When a hand grip closes fully, its moving handle must press a switch that sits inside the other one. The part between them slides in a channel 4.1 mm wide, open to the rear. The datum is the stop face at the channel's inner end. Outward, the handle's surface lies 7.5 mm away, and the last 2.9 mm of closing are to be used. Inward, the switch's face is 7.4 mm away, with a 2 mm pin standing 3 mm out of it. The pin closes at 0.5 mm and must not bottom. A return spring, 3.2 mm inside and 3.8 mm outside, presses with 0.9 to 1.7 N from the switch's face. The foot's rear wall is 8.5 mm behind the axis. The moving handle wipes across the tip at each of half a million squeezes, unlubricated; 200,000 pieces a year.

Half a million dry strokes against nylon and ABS point to acetal, moulded lying flat. The body is 3.9 mm square, which leaves 0.2 mm of play in the channel. A 1.5 mm slot through it leaves even walls of 1.2 mm.

The tip stands 10.4 mm from the datum, so 2.9 mm is proud of the handle. It ends in two rounded ribs, on which the other handle can slide. A flange, 5.2 mm wide and 1 mm thick, stops at the channel's end, 0.55 mm over each edge.

Behind the flange a 2.8 mm nose centres the spring. The nose is 2.5 mm long and ends 0.9 mm short of the pin, so the full stroke presses the pin by 2.0 mm: past its closing point and 1 mm short of bottoming. Since the channel is open to the rear, a skid on the flange reaches 7.9 mm back, close to the foot's wall, and keeps the inner end in place.

CAD program (CadQuery, mm):

```python
"""Plunger. Along x, from the face of its flange."""

import math

import cadquery as cq

PLUNGER_W = 3.9
PLUNGER_TIP = -17.2
GUIDE_END = -6.8
FLANGE_T = 1
FLANGE_W = 5.2
SKID_Z = -7.9
PIN_PROUD = 3
COUNT_GAP = 0.9
RETURN_L = 6.4

tip = PLUNGER_TIP - GUIDE_END
slot_l = -tip - 4.2

body = (
    cq.Workplane("XY", origin=(tip + 1.3, 0, 0))
    .box(-tip - 1.3, PLUNGER_W, PLUNGER_W, centered=(False, True, True))
)
prongs = (
    cq.Workplane("XY")
    .pushPoints([(tip + 1.2, 1.1), (tip + 1.2, -1.1)])
    .slot2D(2.4, 1)
    .extrude(PLUNGER_W / 2, both=True)
)
flange = cq.Workplane("XY").box(FLANGE_T, FLANGE_W, PLUNGER_W, centered=(False, True, True))
slot = (
    cq.Workplane("XY")
    .center(-slot_l / 2, 0)
    .slot2D(slot_l, 1.5)
    .extrude(PLUNGER_W, both=True)
)

# a skid on the foot's rear wall keeps the inner end in its channel
skid_h = -SKID_Z - PLUNGER_W / 2
draft = skid_h * math.tan(math.radians(0.5))
skid = (
    cq.Workplane("XY", origin=(FLANGE_T / 2, 0, -PLUNGER_W / 2))
    .rect(FLANGE_T, PLUNGER_W)
    .workplane(offset=-skid_h)
    .rect(FLANGE_T - 2 * draft, PLUNGER_W - 2 * draft)
    .loft()
)

pin = (
    cq.Workplane("YZ", origin=(FLANGE_T, 0, 0))
    .circle(1.4)
    .extrude(RETURN_L - PIN_PROUD - COUNT_GAP)
)

result = body.union(prongs).union(flange).cut(slot).union(skid).union(pin)
```
